- Carries a receiver's T-shaped antenna across the underside of a quadcopter's tail, clear of the metal plate. 400 a year.
- Datum: midway between the two tail screws, on the plate's underside; y points backward.
- Screws: M3 from below at x = ±13.2, y = 0. They also hold the frame's posts, so they must stay tight. Their heads have 6.9 mm flanges, and their threads get removable thread locker.
- The plate ends at y = 5.1. It has two slots, 5 x 2.6 mm, long way along y, at x = ±3.3, y = -0.9.
- Antenna: a middle piece 4.5 mm in diameter and 40 mm long, with its coax leaving backward at the centre and rising past the holder.
- Fixing: two cable ties, 2.5 x 1 mm.
- The ground is 8 mm below the datum, and the tail rests here on landing.

The frame's own screws clamp this piece, so a soft plastic would creep and let them go slack. PA12 is far firmer. It still creeps a little, so the flanges spread the clamp and the thread locker keeps the screws from turning. At 400 a year powder printing needs no tool for a shape with grooves on several sides.

A 3 mm tab lies under the plate with both screws through it. Two pegs, 1.5 mm high and 0.4 mm smaller than the slots, locate it before the screws go in.

Behind the plate's edge a bar 41 mm wide supports the antenna's whole middle piece in a round groove. The antenna's axis lies at y = 10.3, clear of the metal. The ties sit in grooves 3.1 mm wide and 1 mm deep at x = ±17, so they can't wander. A notch 8 mm wide lets the coax rise. It goes down to the antenna's axis, since a notch only 3 mm deep would leave an edge above the groove that thins to nothing.

The lip under the round groove ends at y = 8.6, where it is 0.9 mm thick. Carried on to the bar's back face at y = 9.5, it would thin to 0.25 mm, and powder printing needs about 0.8 mm. The ties hold the antenna in the groove.

The bar is 7 mm tall, which leaves 1 mm to the ground for the ties. The tail therefore stands on them; they will wear, but cost little to replace.

The model, in FreeCAD:

```python
"""Dipole holder. In place under the bottom plate, whose underside is its z = 0.

y is measured from the craft's origin: the datum between the tail screws lies at y = 88.2.
"""

import FreeCAD as App
import Part
from FreeCAD import Vector

BRACE_T = 5
BRACE_Z = 3  # the craft stands on the heads of the brace's screws and on the dipole's ties
BOTTOM_Z = BRACE_Z + BRACE_T
M3_CLEAR = 3.2


def both(*points):
    """Each point on the left side, and its twin on the right."""
    return [(side * x, *rest) for x, *rest in points for side in (1, -1)]


TAIL_POST = (13.2, 88.2)
TIE_SLOT, TIE_SLOT_L, TIE_SLOT_W = (3.3, 87.3), 5, 2.6  # the bottom plate's slots
BREAK = 0.3  # chamfer on the pegs' upper edges
TIE_W = 2.5
TIE_T = 1
DIPOLE_Y, DIPOLE_D, DIPOLE_TIE_X = 98.5, 4.5, 17
DIPOLE_Z = TIE_T + DIPOLE_D / 2 + 0.1
CRADLE_W, CRADLE_FROM, CRADLE_TO = 41, DIPOLE_Y - 4.2, DIPOLE_Y - 0.8
CRADLE_LIP = DIPOLE_Y - 1.7  # the lip under the dipole ends here, while it is still 0.9 thick
CRADLE_TAB, CRADLE_TAB_W = 3, 9  # under the tail screws
PEG_H, PEG_PLAY = 1.5, 0.4  # two pegs locate it in the bottom plate's slots
COAX_NOTCH = 8


def block(x, width, y_from, y_to, top, height):
    """A box centred on x, hanging down from its top."""
    return Part.makeBox(width, y_to - y_from, height, Vector(x - width / 2, y_from, top - height))


def tab():
    """The plate under the tail screws, round at both ends and square towards the dipole."""
    x, y = TAIL_POST
    r = CRADLE_TAB_W / 2
    right_low, right_high = Vector(x, y - r, 0), Vector(x, y + r, 0)
    left_low, left_high = Vector(-x, y - r, 0), Vector(-x, y + r, 0)
    right_end, left_end = Vector(x, CRADLE_TO, 0), Vector(-x, CRADLE_TO, 0)
    outline = Part.Wire([
        Part.LineSegment(left_low, right_low).toShape(),
        Part.Arc(right_low, Vector(x + r, y, 0), right_high).toShape(),
        Part.LineSegment(right_high, right_end).toShape(),
        Part.LineSegment(right_end, left_end).toShape(),
        Part.LineSegment(left_end, left_high).toShape(),
        Part.Arc(left_high, Vector(-x - r, y, 0), left_low).toShape(),
    ])
    return Part.Face(outline).extrude(Vector(0, 0, -CRADLE_TAB))


def peg(x, y):
    """A peg with round ends, long in y."""
    r = (TIE_SLOT_W - PEG_PLAY) / 2
    h = (TIE_SLOT_L - PEG_PLAY) / 2 - r
    a, b = Vector(x + r, y - h, 0), Vector(x + r, y + h, 0)
    c, d = Vector(x - r, y + h, 0), Vector(x - r, y - h, 0)
    outline = Part.Wire([
        Part.LineSegment(a, b).toShape(),
        Part.Arc(b, Vector(x, y + h + r, 0), c).toShape(),
        Part.LineSegment(c, d).toShape(),
        Part.Arc(d, Vector(x, y - h - r, 0), a).toShape(),
    ])
    return Part.Face(outline).extrude(Vector(0, 0, PEG_H))


holder = tab().fuse(block(0, CRADLE_W, CRADLE_FROM, CRADLE_TO, 0, BOTTOM_Z - TIE_T)).removeSplitter()
for x, in both((DIPOLE_TIE_X,)):
    holder = holder.cut(block(x, TIE_W + 0.6, CRADLE_FROM, CRADLE_TO, 0, TIE_T))  # grooves for the cable ties
holder = holder.cut(Part.makeCylinder(
    DIPOLE_D / 2, CRADLE_W, Vector(-CRADLE_W / 2, DIPOLE_Y, DIPOLE_Z - BOTTOM_Z), Vector(1, 0, 0)))
holder = holder.cut(block(0, CRADLE_W, CRADLE_LIP, CRADLE_TO, DIPOLE_Z - BOTTOM_Z, DIPOLE_Z))  # cuts the lip back
holder = holder.cut(block(0, COAX_NOTCH, CRADLE_TO - 1.5, CRADLE_TO + 1.5,
                          BOTTOM_Z - DIPOLE_Z, 2 * (BOTTOM_Z - DIPOLE_Z)))  # the coax rises here, from the dipole's axis up
for x, y in both(TIE_SLOT):
    holder = holder.fuse(peg(x, y))
holder = holder.removeSplitter()
holder = holder.makeChamfer(BREAK, [e for e in holder.Edges if e.CenterOfMass.z > PEG_H - 0.01])
for x, y in both(TAIL_POST):
    holder = holder.cut(Part.makeCylinder(M3_CLEAR / 2, CRADLE_TAB + 2, Vector(x, y, -CRADLE_TAB - 1)))

result = holder
Part.show(result)
```
